- Job: carries two track pulleys outside the hull of a tracked robot, and passes torque from one to the other.
- Positions run outward from the inner side of the inner bearing.
- Two ball bearings, 25 × 52 × 15 mm, at 0–15 and 62–77. A loose spacer lies between their inner rings.
- A lip seal for a 36 mm shaft, at 81.5–88.5.
- Two pulleys with 30 mm bores and 8 mm keyways, at 89–147 and 147–205.
- A washer at the inner end and a hub at the outer end must clamp everything along the axis, with M8 and M10 screws.
- Load: 1,100 N of weight on the outer pulley's middle, at 177.5, with 1,070 N of track pull at right angles. Up to 150 N·m passes between the pulleys.
- Mud and water outboard of the seal.
- 120 a year.

The outer pulley overhangs, so bending at the outer bearing decides the axle. The two loads combine to 1,535 N. Over 108 mm to the bearing's middle that is 166 N·m, or 108 MPa in the 25 mm section. Quenched and tempered 42CrMo4 leaves room for hard landings. Nickel plating protects the seal's track and the outer end.

The axle is turned from both ends on the tailstock. Diameters rise from 25 mm to a 33 mm shoulder against the bearing and 36 mm under the seal, then drop to 30 mm for the pulleys. The corner between the outer bearing's seat and the 33 mm shoulder has a 0.6 mm radius. Bending there is 1,535 N over 100.5 mm, or 101 MPa, and reverses with every turn, so a crack would start in a sharp corner. The bearing's own 1 mm corner clears the radius. Only the outer bearing's seat is tight; the inner bearing slides on.

One 100 mm key seat, from 97 to 197, serves both pulleys. Both ends stand back 0.5 mm, so the end screws clamp the rings, spacer and hubs and not the axle itself.

CAD program (OpenSCAD, mm):

```openscad
// Idle axle. Z runs outward from the middle of the robot; the brief's positions start at z = 150.

$fn = 96;

KEY = [8, 7, 4];  // width, height, depth of seat; DIN 6885
SEAT = 0.011;  // added to a shaft under a bearing, m5; the deep-groove bearings have C3 clearance
LEAD_IN = 0.5;
TRACKS_WIDE = 710;
TRACK_WIDE = 55;
TRACK_GAP = 3;
MAIN_LANE = TRACKS_WIDE / 2 - TRACK_WIDE - TRACK_GAP;  // the face that a lane's pulleys and rollers stand on
FLIPPER_LANE = MAIN_LANE - TRACK_WIDE - TRACK_GAP;
LANE = TRACK_WIDE + TRACK_GAP;
SLEEVE_TO = 227;
AXLE_BEARINGS = [150, 212];
AXLE_D = 25;
PULLEY_BORE = 30;
AXLE_SEAL = [36, 47, 7];
AXLE_FILLET = 0.6;  // between the outer bearing's seat and its shoulder; the bearing's own corner is 1

module hole(d, z0, z1) {
    translate([0, 0, min(z0, z1)])
        cylinder(d = d, h = abs(z1 - z0));
}

module key_seat(d, z0, z1) {
    hull()
        for (z = [z0 + KEY[0] / 2, z1 - KEY[0] / 2])
            translate([d / 2 - KEY[2], 0, z])
                rotate([0, 90, 0])
                    cylinder(d = KEY[0], h = d / 2 + KEY[2]);
}

// A stepped round body along Z. Outside corners are chamfered.
module turned(start, end) {
    c = LEAD_IN;
    inner = AXLE_D / 2;
    seat = (AXLE_D + SEAT) / 2;
    shoulder = 33 / 2;
    seal = AXLE_SEAL[0] / 2;
    pulley = (PULLEY_BORE - 0.04) / 2;

    rotate_extrude()
        polygon([
            [0, start],
            [inner - c, start],
            [inner, start + c],
            [inner, AXLE_BEARINGS[1] - 1],
            [seat, AXLE_BEARINGS[1] - 1],
            for (a = [180 : -7.5 : 90])
                [seat + AXLE_FILLET * (1 + cos(a)), SLEEVE_TO - AXLE_FILLET * (1 - sin(a))],
            [shoulder - c, SLEEVE_TO],
            [shoulder, SLEEVE_TO + c],
            [shoulder, SLEEVE_TO + 4],
            [seal - c, SLEEVE_TO + 4],
            [seal, SLEEVE_TO + 4 + c],
            [seal, FLIPPER_LANE - c],
            [seal - c, FLIPPER_LANE],
            [pulley, FLIPPER_LANE],
            [pulley, end - c],
            [pulley - c, end],
            [0, end]
        ]);
}

// Only the outer bearing is tight on it. Both ends stand back, so that the end screws clamp rings, spacer and hubs.
module idle_axle(face) {
    end = MAIN_LANE + LANE;
    difference() {
        turned(face + 0.5, end - 0.5);
        key_seat(PULLEY_BORE, FLIPPER_LANE + 8, end - 8);
        hole(8, face, face + 21);
        hole(10, end, end - 25);
    }
}

idle_axle(AXLE_BEARINGS[0]);
```
